- The vocal cord of a talking robot: air lifts it off an opening and it buzzes.
- Datum: the fixed M2 screw at one end; sizes run along the part.
- Opening: 6 mm in diameter, centred at 7.5 mm, in a flat land that ends at 12 mm.
- Far end: an M2 screw on a 6 mm capstan, at 16.5 mm when let off. Both screws have 5 mm washers.
- Motion: the capstan stretches it by 4 to 40 %.
- Notes wanted: from 125 Hz or lower up to 300 Hz or higher.
- Air at about 3 kPa.
- It wears and is changed by the user; one goes into each robot, one robot a year.

Stretching by 40 % at a small force calls for a very soft rubber. I choose silicone sheet of Shore A 10, 0.5 mm thick, and cut the outline and both holes flat, so a spare is quickly made.

The strip is 5 mm wide as cut. Over the 6 mm opening it then leaves a slit of up to 0.5 mm along each edge, where the air starts to lift it. At full stretch it narrows to about 5 / √1.4 = 4.2 mm, and the slit grows to up to 0.9 mm.

At full stretch I estimate a pull of 0.19 N. The stretched band weighs 2.75 / 1.4 = 1.96 g/m, so the wave speed is √(0.19 / 0.00196) = 9.8 m/s. Taken as a string 14 mm long, from the fixed washer's edge to the capstan, it sounds at 9.8 / 0.028 = about 350 Hz. That is to be tested.

The 2 mm holes lie 16.5 mm apart, so the band goes on unstretched. Beyond each hole's centre 2.5 mm of rubber remains under the washer.

The part in CadQuery (millimetres):

```python
"""Cord band. Drawn as cut, with the capstan let off."""

import cadquery as cq

BAND_W = 5
BAND_T = 0.5
BAND_FROM = 213.5
CAPSTAN_AT = (-8, 230)
BAND_HOLES = (BAND_FROM, CAPSTAN_AT[1])

span = BAND_HOLES[1] - BAND_HOLES[0]
band = (
    cq.Workplane("XY")
    .center(span / 2, 0)
    .rect(span + BAND_W, BAND_W)
    .extrude(BAND_T)
    .edges("|Z")
    .fillet(1)
    .cut(
        cq.Workplane("XY")
        .pushPoints([(0, 0), (span, 0)])
        .circle(1)
        .extrude(BAND_T)
    )
)

result = band
```
